The deck joins the two pelvis side plates of a humanoid robot and holds the drive that turns its waist. Datum: middle of the hip axis, x left, z up; the robot faces -y.

- Drive: 100 mm diameter on the z axis, front face up at z = 117, rear at 65.5. Six M5 threads on an 86 mm circle, the first on x. Its 68 mm output turns above. Leads leave toward +y at z = 74, within x ±12.
- Side plates: faces at x = ±58, with M4 clearance holes at (y, z) = (±44, 76.2), (0, 88) and (0, 77).
- Cover: a 119 mm opening at z = 112.5 to 115.
- The turning pedestal starts at z = 124. Its underside has a groove 9 mm wide on a 42.5 mm radius, with its roof at 128.5. The deck must stop it at ±93°; the groove reaches 102.3° either side of -y, plus its round ends.

Loads: 100 N m of yaw and 150 N m of bending. We build 50 a year.

The deck is a cup round the drive with wings out to the side plates. I mill it from a 7075-T6 block, since 50 a year pay for no casting tool.

A 100.1 mm bore centres the drive under a 5 mm roof. The drive's screws are countersunk there, so nothing stands in the pedestal's way. The cup is 118 mm across, which passes the cover's opening, and is cut flat at x = ±58.

At y = ±44 the round cup would end 39 mm from the middle, short of the side plates. Wings 10 mm thick fill those corners and take the M4 threads there. A notch 28 mm wide lets the leads out.

The yaw stop is a curved lug, 8 mm wide and 6 high, milled in one with the roof. It spans 10° either side of the front, plus its round ends. Full yaw torque puts 100 / 0.0425 = 2.4 kN on it, or 14 MPa of shear over its 169 mm² root.

The part in FreeCAD (millimetres):

```python
"""Pelvis deck."""

import math
import FreeCAD as App
import Part
from FreeCAD import Vector

HIP_PITCH_Z = 882
DECK_Z = 999
LEAD_IN = 0.3
CLEARANCE = 5.5  # M5, ISO 273 medium
SUNK_HEAD = 2.24

WAIST_OD = 100
WAIST_HEAD_D = 68  # output flange
FRONT_BOLT_PCD, FRONT_BOLT_SIZE, FRONT_BOLT_COUNT = 86, 5, 6
PELVIS_HALF = 58
PELVIS_PCDS = (176, 154)
YAW_LUG_R, YAW_LUG_D, YAW_LUG_ARC, YAW_LUG_H = 42.5, 8, 10, 6  # on the deck, in a groove under the pedestal
X, Z = Vector(1, 0, 0), Vector(0, 0, 1)


def polar(radius, angle):
    return radius * math.cos(math.radians(angle)), radius * math.sin(math.radians(angle))


def both(*half):
    """The corners of one half of an outline, followed by their mirror images."""
    return [*half, *((-p[0], *p[1:]) for p in reversed(half) if p[0])]


def outline(z, *corners):
    """A polygon through (u, v, corner radius), at height z."""
    points = [Vector(u, v, z) for u, v, r in corners]
    arcs = []
    for k, p in enumerate(points):
        r = corners[k][2]
        a = (points[k - 1] - p).normalize()
        b = (points[(k + 1) % len(points)] - p).normalize()
        half = a.getAngle(b) / 2
        middle = p + (a + b).normalize() * (r / math.sin(half) - r)
        arcs.append((p + a * (r / math.tan(half)), middle, p + b * (r / math.tan(half))))
    edges = []
    for k, arc in enumerate(arcs):
        edges.append(Part.LineSegment(arcs[k - 1][2], arc[0]).toShape())
        edges.append(Part.Arc(*arc).toShape())
    return Part.Face(Part.Wire(edges))


def front_slot(radius, half_angle, width, z):
    """A slot along an arc about the origin, centred on -y, at height z."""
    def at(r, angle):
        return Vector(*polar(r, angle), z)

    start, end = 270 - half_angle, 270 + half_angle
    inner, outer = radius - width / 2, radius + width / 2
    start_tip = at(radius, start) + Vector(*polar(width / 2, start - 90), 0)
    end_tip = at(radius, end) + Vector(*polar(width / 2, end + 90), 0)
    return Part.Face(Part.Wire([
        Part.Arc(at(outer, start), at(outer, 270), at(outer, end)).toShape(),
        Part.Arc(at(outer, end), end_tip, at(inner, end)).toShape(),
        Part.Arc(at(inner, end), at(inner, 270), at(inner, start)).toShape(),
        Part.Arc(at(inner, start), start_tip, at(outer, start)).toShape(),
    ]))


DECK = DECK_Z - HIP_PITCH_Z
TOP = DECK + 5
DECK_BOLTS = [polar(PELVIS_PCDS[0] / 2, a) for a in (60, 90, 120)] + [polar(PELVIS_PCDS[1] / 2, 90)]

deck = Part.makeCylinder(118 / 2, TOP - 70, Vector(0, 0, 70))
deck = deck.common(Part.makeBox(2 * PELVIS_HALF, 140, TOP - 60, Vector(-PELVIS_HALF, -70, 60)))
plate = outline(70, *both((20, -61, 10), (PELVIS_HALF, -48, 3), (PELVIS_HALF, 48, 3), (20, 61, 10)))
deck = deck.fuse(plate.extrude(Vector(0, 0, 10))).removeSplitter()

# drive's seat with its lead-in
seat_r = (WAIST_OD + 0.1) / 2
deck = deck.cut(Part.makeCylinder(seat_r, DECK - 70, Vector(0, 0, 70)))
deck = deck.cut(Part.makeCone(seat_r + LEAD_IN, seat_r, LEAD_IN, Vector(0, 0, 70)))
deck = deck.cut(Part.makeCylinder((WAIST_HEAD_D + 2) / 2, TOP - DECK + 1, Vector(0, 0, DECK - 0.5)))

# countersunk clearance holes
head_d = SUNK_HEAD * FRONT_BOLT_SIZE
for k in range(FRONT_BOLT_COUNT):
    x, y = polar(FRONT_BOLT_PCD / 2, 360 * k / FRONT_BOLT_COUNT)
    deck = deck.cut(Part.makeCylinder(CLEARANCE / 2, TOP - DECK + 1, Vector(x, y, DECK - 0.5)))
    deck = deck.cut(Part.makeCone(head_d / 2, FRONT_BOLT_SIZE / 2, (head_d - FRONT_BOLT_SIZE) / 2, Vector(x, y, TOP), -Z))

deck = deck.cut(Part.makeBox(28, 30, 12, Vector(-14, 40, 70)))  # way for the drive's lead
lug = front_slot(YAW_LUG_R, YAW_LUG_ARC, YAW_LUG_D, TOP).extrude(Vector(0, 0, YAW_LUG_H))  # yaw stop
deck = deck.fuse(lug).removeSplitter()
for s in (1, -1):
    for y, z in DECK_BOLTS:
        deck = deck.cut(Part.makeCylinder(4 / 2, 8.5, Vector(s * PELVIS_HALF, y, z), X * -s))

result = deck.removeSplitter()
Part.show(result)
```
